A servo motor reads its angle from a small magnet on the shaft's rear end. This piece holds that magnet. The datum is the shaft's last shoulder.
- Shaft: a steel stub 4.975 mm across and 4 mm long beyond the shoulder.
- Magnet: a disc 6 mm across and 2.5 mm thick, magnetised across its diameter. It must run true with the shaft.
- Sensor: its face lies 8.8 mm from the shoulder. The magnet's face should be 1.0 to 1.5 mm from it.
- The steel of the shaft should draw off as little of the magnet's field as possible.
- It turns in a hole 12.8 mm across, at 3,000 rpm and up to 85 °C.
- The magnet's angle on the shaft is free, because the sensor's zero is set afterwards.
- Wanted: 20,000 a year.

The field must not be shorted, so the holder has to be non-magnetic. Brass C360 is, and it turns quickly from bar. The bore and the magnet's pocket are cut in one chucking, which puts the magnet on the shaft's axis.

At 7.5 mm long, with the magnet flush at its end, it leaves 1.3 mm to the sensor. The pocket is 6.1 mm across and 2.5 mm deep. The 5 mm bore behind it is 5 mm long, and the stub fills only 4 mm of that, so 1 mm of air separates the steel from the magnet.

Glue holds both joints, with 0.025 mm of play on the stub's diameter and 0.1 mm on the magnet's. No key or flat is needed, since the angle is free. The outside is 9 mm, which leaves 1.45 mm of wall round the magnet and ample room in the hole. The rims at both ends are chamfered by 0.3 mm.

CAD program (CadQuery, mm):

```python
"""Magnet holder. Brass keeps the steel shaft out of the encoder magnet's field."""

import cadquery as cq

EDGE_BREAK = 0.3
STUB_D = 5
HOLDER_D, HOLDER_L, TARGET_D, TARGET_T = 9, 7.5, 6, 2.5
TARGET_POCKET_D = TARGET_D + 0.1

holder = (
    cq.Workplane("XY")
    .circle(HOLDER_D / 2)
    .extrude(HOLDER_L)
    .faces(">Z")
    .workplane()
    .cboreHole(STUB_D, TARGET_POCKET_D, TARGET_T)
    .faces("<Z or >Z")
    .edges()
    .chamfer(EDGE_BREAK)
)

result = holder
```
